Design the spindle that passes the spring's force to a safety valve's disc and lets an attendant lift the disc by hand. Heights are above the valve seat, valve shut; everything on the spindle rises 3.5 mm.

- Disc: conical socket, 118° included, apex at 5.46 mm. Above it a 9 mm recess from 9.5 to 15.5 mm, then an M8 × 1.25 female thread to 21.5 mm. The disc must rock freely but stay captive.
- Guide round the disc: 13.5 mm bore up to 23 mm.
- Lower spring plate: 90° conical cup facing down, 10.5 mm wide at its mouth at 26 mm, with a 7.5 mm bore. It must swivel.
- Spring adjusting screw: 6.4 mm bore from 74 to 107 mm, guides the top.
- Lifting nut and jam nut, M5: from 133 to 139.5 mm. The ceiling is at 145 mm.

Load: 224 N at full lift, down through the plate, or up through the nut in a hand test. Steam; 2,000 a year.

The spindle must steer nothing sideways, so both loaded joints are balls. The lower end is a 6 mm ball that bears in the disc's cone. Above it, an M8 band 3.5 mm long screws through the disc's thread and then sits loose in the recess, with 0.2 mm of end play.

The spring plate rests on a collar with a 6 mm ball radius, trimmed to 10 mm diameter, well clear of the guide's bore. The cup touches it on a circle of 8.5 mm, where the plate can tilt.

The shaft is 6 mm, with 0.4 mm of play in the adjusting screw. The top carries 14 mm of M5 thread and ends at 140 mm, so 1.5 mm is left under the ceiling at full lift. In a hand test the M5 core carries 224 / 14.2 = 16 MPa.

Brass bar, turned. At 134 mm long and 6 mm thick it is slender, so it is cut close to the collet or on a centre.

The model, in CadQuery:

```python
"""Spindle. Its z = 0 is the tip of the lower ball, 5.96 mm above the valve seat.

SEAT_Z, SPRING_Z, COLLAR_Z, SPINDLE_Z, SPINDLE_SHOULDER_Z and SPINDLE_TOP are heights above the valve's inlet end, 60 mm below the seat.
"""

import math
import cadquery as cq

SPINDLE_THREAD = (5, 0.8)
FOOT_THREAD = (8, 1.25)
SCREW_THREAD = (12, 1.25)
SEAT_Z = 60
SPRING_Z = 89
FOOT_PLAY = 0.2
SOCKET_D = 6.8
SOCKET_Z = 7.5
RECESS_Z = 9.5
RECESS_W = 6
SPINDLE_D, SPINDLE_SHOULDER_Z = 6, 184.5
SPINDLE_TOP = 200
COLLAR_D = 10
FOOT_L = 3.5
PLATE_T = 3
CUP_D = 10.5
SOCKET_TIP = SOCKET_Z - SOCKET_D / 2 / math.tan(math.radians(59))
SPINDLE_Z = SEAT_Z + SOCKET_TIP + SPINDLE_D / 2 * (1 / math.sin(math.radians(59)) - 1)
SPINDLE_L = SPINDLE_TOP - SPINDLE_Z
BALL_R = SCREW_THREAD[0] / 2  # of the spindle's collar; the M12 adjusting screw ends in the same ball
BALL_GAP = BALL_R * math.sqrt(2) - CUP_D / 2  # from a ball's centre to the back of its plate
COLLAR_Z = SPRING_Z - PLATE_T - BALL_GAP


def section(*corners):
    """Half the section of a round piece, from (diameter, z) corners, closed along the axis."""
    path = [(0, corners[0][1]), *corners, (0, corners[-1][1])]
    return cq.Workplane("XZ").polyline([(d / 2, z) for d, z in path]).close()


FOOT_Z = SEAT_Z + RECESS_Z + RECESS_W - FOOT_L - FOOT_PLAY - SPINDLE_Z
COLLAR_AT, SHOULDER_AT = COLLAR_Z - SPINDLE_Z, SPINDLE_SHOULDER_Z - SPINDLE_Z
SPINDLE_FOOT = [(SPINDLE_D, FOOT_Z - 1), (FOOT_THREAD[0], FOOT_Z), (FOOT_THREAD[0], FOOT_Z + FOOT_L), (SPINDLE_D, FOOT_Z + FOOT_L)]
SPINDLE_END = [(SPINDLE_D, SHOULDER_AT - 0.5), (SPINDLE_THREAD[0], SHOULDER_AT), (SPINDLE_THREAD[0], SPINDLE_L - 0.5), (SPINDLE_THREAD[0] - 1, SPINDLE_L)]

# ball collar
collar = (
    cq.Workplane("XZ", origin=(0, 0, COLLAR_AT))
    .lineTo(COLLAR_D / 2, 0)
    .lineTo(COLLAR_D / 2, math.sqrt(BALL_R**2 - (COLLAR_D / 2) ** 2))
    .threePointArc((BALL_R / 2, BALL_R * math.sqrt(3) / 2), (0, BALL_R))
    .close()
    .revolve(360, (0, 0), (0, 1))
)

spindle = (
    section((SPINDLE_D, SPINDLE_D / 2), *SPINDLE_FOOT, *SPINDLE_END)
    .revolve(360, (0, 0), (0, 1))
    .union(cq.Workplane("XY", origin=(0, 0, SPINDLE_D / 2)).sphere(SPINDLE_D / 2))
    .union(collar)
)

result = spindle
```
